A plug-in obstacle sensor sits on a drone's roof, and this is its upper shell. Four infrared diodes flash outward, and one receiver, looking up, must hear only what comes back through a dome above it.

Origin: on the dome's axis, at the seam with the lower shell; y aft, z up.

- Dowels on the lower shell, 1.4 × 1.2 mm, at (12.8, 3.5) and (−12.8, −4.5).
- Circuit board 18 × 25 mm, top at z −2.0, held by 1.4 mm screws from below at (6, −9.8) and (−6, 9.8).
- Receiver on it: 6.8 × 3 mm, 3.2 mm high, at the origin.
- Diodes, 3 mm with a 3.8 mm flange, on the seam: facing aft from y 9.9, sideways from (±11.2, −0.6), and forward from y −7.6.
- Window ahead of the forward diode: 17.4 × 4.4 mm, with a flange of 19 × 5.8 mm behind the front wall, at y −14.1 to −13.1.
- Dome: 5.0 mm shoulder at z 4.9, 3.0 mm stem below; a small gate mark at its rear edge.

It must take a 15 N knock from ahead. Yearly need: 100,000.

Stray light is the real problem here. Each diode sits about a centimetre from a receiver tuned to hear faint echoes. So a baffle with a 1 mm wall hangs from the roof, 0.3 mm clear of the receiver, and reaches down to the board. The only way in is the 3.3 mm hole under the dome. That holds only if the ABS is coloured with carbon black: natural ABS and many black dyes let infrared through.

All openings for window and diodes lie on the seam and are half-round notches in this shell, so a plain two-part mould in ABS will do. Walls are 1.1 mm, but 1.4 mm at the rear, 0.9 mm over the flanges of the sideways diodes and 0.85 mm under the fine groove that runs across the roof and down the sides.

Two bosses reach down to the board. The screws from below pull both shells together and clamp the board between them. The dowels lie far out in two small side wings and take sideways knocks off the screws.

The wings are a close fit for the sideways diodes. Their flanges reach up to z 1.9, and the underside of the wings' roof lies at z 1.9 too, so under a plain roof a flange that is slightly large or sits high would hold the seam open. The roof over each of these two flanges is therefore recessed by 0.2 mm, which leaves it 0.9 mm thick there. The floor of the lower shell's wings lies at z −1.9, where the flanges end below, and a large one would stand on it and lift its diode. That shell's designer is asked for the same two recesses, 0.2 mm deep.

The dome drops into a round seat of 5.1 mm, with a pocket at the rear for its gate mark. A raised rim of 0.4 mm frames the window.

The part in CadQuery (millimetres):

```python
"""Turret top."""

import math
import cadquery as cq

WALL, RIB = 1.1, 1.0
DRAFT = 0.6                      # degrees, on all walls, ribs and bosses
SMALL_PILOT = 1.1
SMALL_BOSS = 3.2
SPIGOT_PLAY = 0.1
DOWEL_D, DOWEL_H = 1.4, 1.2
SEAM_W = 0.5
SEAM_DEPTH = 0.25
TURRET = [(-15.4, 10.9, 4.4, 4.4), (-7.6, 11.5, 5.5, 5), (13.8, 11.2, 5.5, 5), (15, 10.4, 4.8, 4.4)]  # y, half width, above and below the seam
TURRET_R, WING, WING_H = 3.4, [(9, -6.8), (14.8, -6.6, 1.5), (16.6, -0.6, 6), (14.8, 5.6, 1.5), (9, 5.8)], 3.0
WINDOW = (17.6, 4.6)
BEZEL = (19.6, 6.4)
BEZEL_H = 0.4
DOME_D = 5.0
DOME_Z = (4.9, 7.8)
DOME_GATE_ROOM = (1.8, 1.2)      # a pocket in the rim of the dome's seat, which takes the gate's vestige
LIGHT_PIPE, RECEIVER, BAFFLE_GAP, BAFFLE_Z = 3.0, (6.8, 3, 3.2), 0.3, 3.8
TURRET_DOWELS = [(12.8, 3.5), (-12.8, -4.5)]
TURRET_BOARD, TURRET_BOARD_Z, TURRET_SCREWS = (18, 25, 0.8), -2.8, [(6, -9.8), (-6, 9.8)]
EMITTERS = [(0, -7.6, 180), (0, 9.9, 0), (11.2, -0.6, -90), (-11.2, -0.6, 90)]  # flange, and heading from +y
FLANGE_ROOM = (4.2, 2.0)         # diameter and length of the recesses in the wings' roof, 0.2 clear of the sideways emitters' flanges


def box(x0, x1, y0, y1, r=0):
    return [(x, y, r) if r else (x, y) for x, y in ((x0, y0), (x1, y0), (x1, y1), (x0, y1))]


def centred(x, y, size, r=0):
    return box(x - size[0] / 2, x + size[0] / 2, y - size[1] / 2, y + size[1] / 2, r)


def slope(height):
    return abs(height) * math.tan(math.radians(DRAFT))


def headings(points):
    """The directions in which an outline reaches and leaves each of its points."""
    at = [cq.Vector(p[:2]) for p in points]
    sides = [(at[k] - at[k - 1]).normalized() for k in range(len(at))]
    return list(zip(sides, sides[1:] + sides[:1]))


def inset(points, by):
    """A convex counter-clockwise outline moved inward."""
    out = []
    for p, (u, v) in zip(points, headings(points)):
        q = cq.Vector(p[:2]) + cq.Vector(-u.y - v.y, u.x + v.x, 0) * (by / (1 + u.dot(v)))
        out.append((q.x, q.y, *[max(r - by, 0.3) for r in p[2:]]))
    return out


def outline(points, z, plane="XY"):
    """A closed wire through corners (x, y) and rounded corners (x, y, radius)."""
    path = cq.Workplane(plane).workplane(offset=z)
    for k, (p, (u, v)) in enumerate(zip(points, headings(points))):
        start, arc = cq.Vector(p[:2]), []
        if len(p) == 3:
            c, half = start, math.acos(u.dot(v)) / 2
            run = p[2] * math.tan(half)
            start = c - u * run
            arc = [c + (v - u).normalized() * (p[2] / math.cos(half) - p[2]), c + v * run]
        path = path.lineTo(start.x, start.y) if k else path.moveTo(start.x, start.y)
        if arc:
            path = path.threePointArc(*arc)
    return path.close()


def stack(*levels, plane="XY"):
    """A ruled loft through (outline, height) levels."""
    return cq.Workplane(obj=cq.Solid.makeLoft([outline(points, z, plane).val() for points, z in levels], True))


def drafted(points, root, tip):
    """A rib or pocket with this outline at its tip, which widens toward its root."""
    return stack((inset(points, -slope(tip - root)), root), (points, tip))


def pegs(places, d, root, tip):
    """Bosses or cored holes, d across at the tip and wider toward the root."""
    way = math.copysign(1, tip - root)
    return cq.Workplane().newObject([
        cq.Solid.makeCone(d / 2 + slope(tip - root), d / 2, abs(tip - root)).moved(
            cq.Location(cq.Plane((x, y, root), (math.copysign(1, x), 0, 0), (0, 0, way))))
        for x, y in places
    ])


def pin(d, z0, z1):
    return cq.Workplane(origin=(0, 0, z0)).circle(d / 2).extrude(z1 - z0)


def rods(emitters, start, d, length):
    """Cylinders along the emitters' headings, from this far ahead of their flanges."""
    return cq.Workplane().newObject([
        cq.Solid.makeCylinder(d / 2, length, cq.Vector(0, start, 0), cq.Vector(0, 1, 0)).moved(
            cq.Location(cq.Vector(x, y, 0), cq.Vector(0, 0, 1), heading))
        for x, y, heading in emitters
    ])


def turret_body(wall=0.0):
    """The upper half of the turret, or the room inside it."""
    front, (y, *sizes), *rest = TURRET
    seam = [(y + along * SEAM_W, *[size - deep * SEAM_DEPTH for size in sizes]) for along, deep in ((0, 0), (0.5, 1), (1, 0))]
    rows, levels = TURRET[:3] if wall else [front, *seam, *rest], []
    for y, half, above, _ in rows:
        half, high, under = half - wall, above - wall, -1 if wall else 0
        section = [(-half, under), (half, under), (half - 0.1, high, TURRET_R - wall), (0.1 - half, high, TURRET_R - wall)]
        levels.append((section, -y))
    body = stack(*levels, plane="XZ").intersect(
        drafted(box(-20, 20, TURRET[0][0] + wall + 0.1, TURRET[-1][0] - 1.3 * wall - 0.1), -2, 6)
    )
    wing = drafted(inset(WING, wall), -0.5 if wall else 0, WING_H - wall)
    if not wall:
        wing = wing.faces(">Z").edges().fillet(0.6)
    body = body.union(wing).union(wing.mirror("YZ"))
    if not wall:
        bezel = (
            cq.Workplane("XZ")
            .workplane(offset=-front[0] - 0.5)
            .slot2D(*BEZEL)
            .extrude(BEZEL_H + 0.5)
            .intersect(cq.Workplane(origin=(0, -20, 0)).box(40, 20, 6, centered=(True, False, False)))
        )
        body = body.union(bezel)
    return body


def turret_room():
    """The room inside the upper half, less the bosses of its dowels."""
    return turret_body(WALL).cut(pegs(TURRET_DOWELS, SMALL_BOSS, 6, -2))


def dowel_holes(places):
    return pegs(places, DOWEL_D + SPIGOT_PLAY, -0.2, DOWEL_H + 0.4)


reach = 8.0
window = cq.Workplane("XZ").workplane(offset=-TURRET[0][0] - 2).slot2D(*WINDOW).extrude(reach + 2)
board, hood = TURRET_BOARD_Z + TURRET_BOARD[2], inset(centred(0, 0, RECEIVER, 0.2), -BAFFLE_GAP)

top = (
    turret_body()
    .cut(turret_room())
    .union(pegs(TURRET_SCREWS, SMALL_BOSS, 4.6, board))
    .union(drafted(inset(hood, -RIB), 4.6, board))  # the baffle that shades the receiver from the emitters
    # the front window and the emitters' holes, all on the seam
    .cut(window)
    .cut(rods(EMITTERS[1:], 2, 3.1, reach + 3))
    .cut(drafted(hood, board - 0.5, BAFFLE_Z))
    .cut(pegs(TURRET_SCREWS, SMALL_PILOT, TURRET_BOARD_Z, 3.6))
    .cut(dowel_holes(TURRET_DOWELS))
    .cut(pin(DOME_D + SPIGOT_PLAY, *DOME_Z))
    .cut(pin(LIGHT_PIPE + 0.3, 0, DOME_Z[1]))
    .cut(drafted(centred(0, DOME_D / 2, DOME_GATE_ROOM, 0.3), DOME_Z[1], DOME_Z[0]))
    .cut(rods(EMITTERS[2:], -0.5, *FLANGE_ROOM))
)

result = top
```
